One hand has to tension the chain that clamps a pipe cutter, with no more than 80 N, and this lever does it. It turns on a 16 mm pin, turned to 15.94 and 24 mm long, which an M8 draw screw crosses; the screw's head, 13 mm across and 8 high, sits on a flat 5 mm from the pin's axis and must swing free inside the lever. The lever pushes a flat bronze sleeve that squeezes a 200 N/mm spring by 7 mm, and must then give at least 3 mm more slack when open.

Shut, the sleeve's face is 50 mm from the axis of a 25 mm round swivel, and the spring's foot is 4 mm from that axis, all on the screw's line. The lever must stay shut by itself and show when the screw is set right. It works outdoors with greased joints, 100 a year.

A cam that stops just past centre locks itself. Its radius is 20 mm and its throw 8.5, and it rests 10° past centre with a toe on the swivel. Swinging 150° moves the sleeve by 8.5 × (cos 10° + cos 40°) = 14.9 mm, 7 for the spring and 7.9 of slack.

The spring asks at most 5.6 N m at the pin. With friction of 0.1 at cam and pin it is about 9.4 N m, so a 150 mm lever needs 63 N at its end. The grip is 24 × 8 mm and sees about 30 MPa.

I mill it from 6061, with cam and bore in one set-up, and hard anodise it against wear. A 14 mm slot clears the screw's head and leaves two 5 mm cheeks; pressure on the pin is 1,430/(2 × 5 × 16) = 9 MPa. A line cut in the side stands level with the spring's foot when the squeeze is right.

The part in FreeCAD (millimetres):

```python
"""Latch lever."""

import FreeCAD as App
import Part
from FreeCAD import Vector
from math import cos, radians, sin, sqrt, tan

Z = Vector(0, 0, 1)
SIDES = (-1, 1)
SWIVEL_D = 25
SWIVEL_FLAT = 4
SPRING_L = 42
SLEEVE_FLANGE = (28, 4)
CAM_R = 20
CAM_THROW = 8.5
CAM_PAST = 10
LATCH_W, LATCH_SLOT, LATCH_L, LATCH_GRIP, LATCH_TOE_R = 24, 14, 150, (19, 27), 9
SET_LINE_W, SET_LINE_DEPTH = 1, 0.3
TRUNNION_D = 16


def polar(r, angle):
    return r * sin(radians(angle)), r * cos(radians(angle))


def box(xs, ys, zs):
    return Part.makeBox(xs[1] - xs[0], ys[1] - ys[0], zs[1] - zs[0], Vector(xs[0], ys[0], zs[0]))


def turned(*profile):
    """Revolves a profile of (diameter, z) about z."""
    points = [Vector(d / 2, 0, z) for d, z in profile]
    section = Part.Face(Part.makePolygon(points + points[:1]))
    return section.revolve(Vector(0, 0, 0), Z, 360)


def upright(shape, points):
    """The edges along z that stand on the given points."""
    return [e for e in shape.Edges
            if e.BoundBox.ZLength > LATCH_W / 2
            and any((e.CenterOfMass - Vector(p[0], p[1], 0)).Length < 0.01 for p in points)]


def hole_tool(d, depth, lead=0.5):
    """A through bore about the origin, with a lead-in at each end."""
    top = depth / 2
    return turned((0, top), (d + 2 * lead, top), (d, top - lead),
                  (d, lead - top), (d + 2 * lead, -top), (0, -top))


CAM_AT = Vector(*polar(CAM_THROW, 90 + CAM_PAST), 0)
LATCH_RISE = SWIVEL_FLAT + SPRING_L + SLEEVE_FLANGE[1] + CAM_R + CAM_AT.x  # from the swivel to the trunnion
LATCH_SLOT_FLOOR = LATCH_GRIP[0] - 3
SET_LINE_X = LATCH_RISE - SWIVEL_FLAT  # level with the spring's seat when the chain has its pull


def latch_outline():
    """About the trunnion, x toward the chain. The heel falls away from the sleeve, and the toe stops on the swivel."""
    near, far = LATCH_GRIP
    heel = CAM_AT + Vector(*polar(CAM_R, 85), 0)
    corner = Vector(heel.x - (near - heel.y) * tan(radians(5)), near, 0)
    back = CAM_AT.x - CAM_R
    toe = Vector(LATCH_RISE, SWIVEL_D / 2 + LATCH_TOE_R, 0)
    toe_half = sqrt(LATCH_TOE_R**2 - (toe.y - near)**2)
    toe_ends = [Vector(toe.x + s * toe_half, near, 0) for s in SIDES]
    cam_back = Vector(back, CAM_AT.y, 0)
    back_top = Vector(back, far, 0)
    tip = [Vector(LATCH_L, near, 0), Vector(LATCH_L, far, 0)]

    outline = Part.Wire([
        Part.Arc(cam_back, CAM_AT - Vector(0, CAM_R, 0), heel).toShape(),
        Part.LineSegment(heel, corner).toShape(),
        Part.LineSegment(corner, toe_ends[0]).toShape(),
        Part.Arc(toe_ends[0], toe - Vector(0, LATCH_TOE_R, 0), toe_ends[1]).toShape(),
        Part.LineSegment(toe_ends[1], tip[0]).toShape(),
        Part.LineSegment(tip[0], tip[1]).toShape(),
        Part.LineSegment(tip[1], back_top).toShape(),
        Part.LineSegment(back_top, cam_back).toShape(),
    ])
    outline.translate(Vector(0, 0, -LATCH_W / 2))
    body = Part.Face(outline).extrude(Vector(0, 0, LATCH_W))
    body = body.makeFillet(5.5, upright(body, [corner, *toe_ends]))
    body = body.makeFillet(12, upright(body, [back_top]))
    return body.makeFillet(3, upright(body, tip))


lever = latch_outline()
lever = lever.cut(box((-2 * CAM_R, 2 * CAM_R), (-2 * CAM_R, LATCH_SLOT_FLOOR), (-LATCH_SLOT / 2, LATCH_SLOT / 2)))
lever = lever.cut(box([SET_LINE_X + s * SET_LINE_W / 2 for s in SIDES], (0, LATCH_GRIP[1]), (-LATCH_W / 2, SET_LINE_DEPTH - LATCH_W / 2)))
lever = lever.cut(hole_tool(TRUNNION_D, LATCH_W))

result = lever.removeSplitter()
Part.show(result)
```
